- Anchors the fixed end of a cable chain at the top of a tower's rear wall.
- Datum: the rear wall's face, its upper end, mid-width.
- Wall: 4.5 mm holes at x ±22, 11 and 31 below the datum.
- Chain bracket: 54 wide, on the plate's rear side, held by M3 x 8 screws through 5 mm of bracket, at x ±18, 3 and 21 above. The chain's pin is 41 above and 15 behind the plate.
- Line clamp: two M3 screws at x ±27, 21 below.
- Above the wall, a cap stands 0.5 mm in front of the wall's plane.
- Load at the pin: about 5 N, in any direction.
- 300 a year, beside wet lines.

Screw length fixes the thickness. An M3 x 8 screw passes 5 mm of bracket, so in a 3 mm plate its tip ends flush; in anything thinner it would come out toward the cap, 0.5 mm away. Three millimetres is also six turns of thread.

A flat 60 x 65 mm rectangle covers everything. It starts 8 mm under the lower bolts and ends 26 mm above the wall. Four 4.5 mm holes take M4 bolts through plate and wall. The bracket's and the clamp's holes are tapped, since there is no reaching behind them.

The blank is laser cut from 5052-H32 and tapped in a jig. That alloy stands up to splashes.

The pin lies 52 mm over the upper bolts and 15 behind the plate, 54 away in all, so 5 N makes at most 270 N mm there. Over 51 x 3² / 6 = 76 mm³ that is 3.6 MPa.

The model, in build123d:

```python
"""Chain plate. The datum, the upper end of the wall's rear face at mid-width, lies at (0, 176, 487); y points to the rear and z up."""

import math
from build123d import *

ADD, CUT = Mode.ADD, Mode.SUBTRACT
BACK = (0, 1, 0)
CLEARANCE = {2: 2.4, 3: 3.4, 4: 4.5, 5: 5.5, 6: 6.6}  # ISO 273 medium


def sin(angle):
    return math.sin(math.radians(angle))


def cos(angle):
    return math.cos(math.radians(angle))


def grid(columns, rows, dx, dy, centre=(0, 0)):
    return [(centre[0] + (i - (columns - 1) / 2) * dx, centre[1] + (j - (rows - 1) / 2) * dy) for j in range(rows) for i in range(columns)]


def facing(way, points):
    """Places on a face, each with its z pointing out of the face."""
    return [Plane(origin=p, z_dir=way).location for p in points]


BODY_Y = (80, 176)
CLAMP_Z = 466  # the lines' clamp lies between the two rows of the chain plate's screws
CHAIN_PLATE_SCREWS, CHAIN_PLATE_T = grid(2, 2, 44, 20, (0, CLAMP_Z)), 3
LINK_W = 60
BRACKET_SCREWS = grid(2, 2, 36, 18, (0, -29))
CHAIN_REAR_Z = 528
CLAMP_SCREWS = grid(2, 1, 54, 0)


def corners(points, closed=True):
    """Each corner (x, y) or (x, y, radius) as the start, middle and end of its blend."""
    out = []
    for k, p in enumerate(points):
        here = Vector(p[0], p[1])
        if len(p) < 3 or not p[2] or not closed and k in (0, len(points) - 1):
            out.append((here, None, here))
            continue
        a, b = ((Vector(*points[j][:2]) - here).normalized() for j in (k - 1, (k + 1) % len(points)))
        half = a.get_angle(b) / 2
        reach = p[2] * cos(half) / sin(half)
        out.append((here + a * reach, here + (a + b).normalized() * (p[2] / sin(half) - p[2]), here + b * reach))
    return out


def outline(points):
    """The face inside a polygon whose corners may carry a radius."""
    blends, edges = corners(points), []
    for (start, middle, end), following in zip(blends, blends[1:] + blends[:1]):
        if middle is not None:
            edges.append(Edge.make_three_point_arc(start, middle, end))
        if (following[0] - end).length > 1e-6:
            edges.append(Edge.make_line(end, following[0]))
    face = Face(Wire(edges))
    return face if face.normal_at().Z > 0 else -face


def rectangle(x, y, r=0):
    return [(x[0], y[0], r), (x[1], y[0], r), (x[1], y[1], r), (x[0], y[1], r)]


def span(size, middle=0):
    return middle - size / 2, middle + size / 2


def prism(points, z, plane=Plane.XY, mode=ADD, taper=0):
    extrude(plane.offset(z[0]) * outline(points), amount=z[1] - z[0], dir=plane.z_dir, taper=taper, mode=mode)


def rounds(places, d, z, mode=ADD):
    with Locations(*(p * Pos(0, 0, min(z)) for p in places)):
        Cylinder(d / 2, abs(z[1] - z[0]), align=(Align.CENTER, Align.CENTER, Align.MIN), mode=mode)


def drilled(places, d, depth, start=0):
    rounds(places, d, (-depth, start), CUT)


def on_back(y, points, centre=(0, 0)):
    return facing(BACK, [(centre[0] + x, y, centre[1] + z) for x, z in points])


def moved(points, by):
    return [(x + by[0], y + by[1]) for x, y in points]


with BuildPart() as part:
    prism(rectangle(span(LINK_W), (CHAIN_PLATE_SCREWS[0][1] - 8, CHAIN_REAR_Z - 15), 4), (-BODY_Y[1] - CHAIN_PLATE_T, -BODY_Y[1]), Plane.XZ)
    drilled(on_back(BODY_Y[1] + CHAIN_PLATE_T, CHAIN_PLATE_SCREWS), CLEARANCE[4], CHAIN_PLATE_T)
    drilled(on_back(BODY_Y[1] + CHAIN_PLATE_T, moved(BRACKET_SCREWS, (0, CHAIN_REAR_Z)) + moved(CLAMP_SCREWS, (0, CLAMP_Z))), 3, CHAIN_PLATE_T)

result = part.part
```
